- Corner upright of a castor trolley that carries a 1,000 kg load carrier on its top deck.
- Datum: the top of the castor's pad, on which the part stands.
- The castor's stem is inboard of the part's axis, by 70 mm along the trolley and 110 mm across it. The pad is welded to this part alone.
- The top deck's underside is 399.8 mm above the datum.
- Two deck-edge tubes, 50.8 mm square, meet it at right angles directly under the deck.
- A folded tray is fixed to it lower down, with its top 36 mm above the datum.
- Load: 4.9 kN downwards, when the carrier rests on two opposite corners. Also a 500 N hand push at deck height, which one corner may have to take alone.
- Dry hall, with knocks from handling.
- 96 a year.

The two seats fix the length at 399.8 mm, so what remains to choose is the section. I take 50.8 mm square tube with a 3.2 mm wall, the same outside size as the deck-edge tubes. Their faces then run flush round the corner and the welds are plain.

The 4.9 kN load on about 590 mm² gives only 8 MPa, but the castor pushes up 70 mm and 110 mm to the side of the tube. That bends it with 340 N m one way and 540 N m the other, together about 100 MPa at a corner of the section. The hand push acts 364 mm above the tray and makes 182 N m, about 20 MPa. All three together come to about 130 MPa, against a yield point of 235 MPa. The wall is there for this bending, and for welding and knocks. An angle would be lighter, but it twists under a sideways push.

S235 is enough at these stresses. The part is sawn square at both ends and has no holes, because everything is welded to it.

The part in build123d (millimetres):

```python
"""Leg, upright along Z. The origin is the middle of its length, 199.9 mm above the top of the castor's pad."""

from functools import cache
from build123d import *

INCH = 25.4
SHEET = 2.28
PLATE_16 = 15.88
TROLLEY_L = 1250
TROLLEY_W = 850
DECK_TOP = 656
LOWER_DECK_TOP = 290
LOWER_DECK_H = 52
LEG, LEG_T = 2 * INCH, 0.125 * INCH


def outline(*corners):
    """A face through corners (u, v), or (u, v, radius) where it is rounded."""
    face = Face(Wire.make_polygon([c[:2] for c in corners]))
    for u, v, radius in (c for c in corners if len(c) == 3):
        face = face.fillet_2d(radius, [face.vertices().sort_by_distance((u, v, 0))[0]])
    return face if face.normal_at().Z > 0 else -face


def tube(width, height, wall):
    """A rectangular tube's section."""
    ring = [outline(*((u * (width / 2 - t), v * (height / 2 - t), 1.5 * wall - t) for u, v in ((-1, -1), (1, -1), (1, 1), (-1, 1)))) for t in (0, wall)]
    return Face(ring[0].outer_wire(), [ring[1].outer_wire()])


CASTOR_PAD_Z = LOWER_DECK_TOP - LOWER_DECK_H
TROLLEY_TUBES = {"Leg": DECK_TOP - SHEET - CASTOR_PAD_Z - PLATE_16, "Side tube": TROLLEY_L - 2 * LEG, "End tube": TROLLEY_W - 2 * LEG}


@cache
def make_trolley_tube(name):
    with BuildPart() as length:
        extrude(tube(LEG, LEG, LEG_T), TROLLEY_TUBES[name] / 2, both=True)
    return length.part


result = make_trolley_tube('Leg')
```
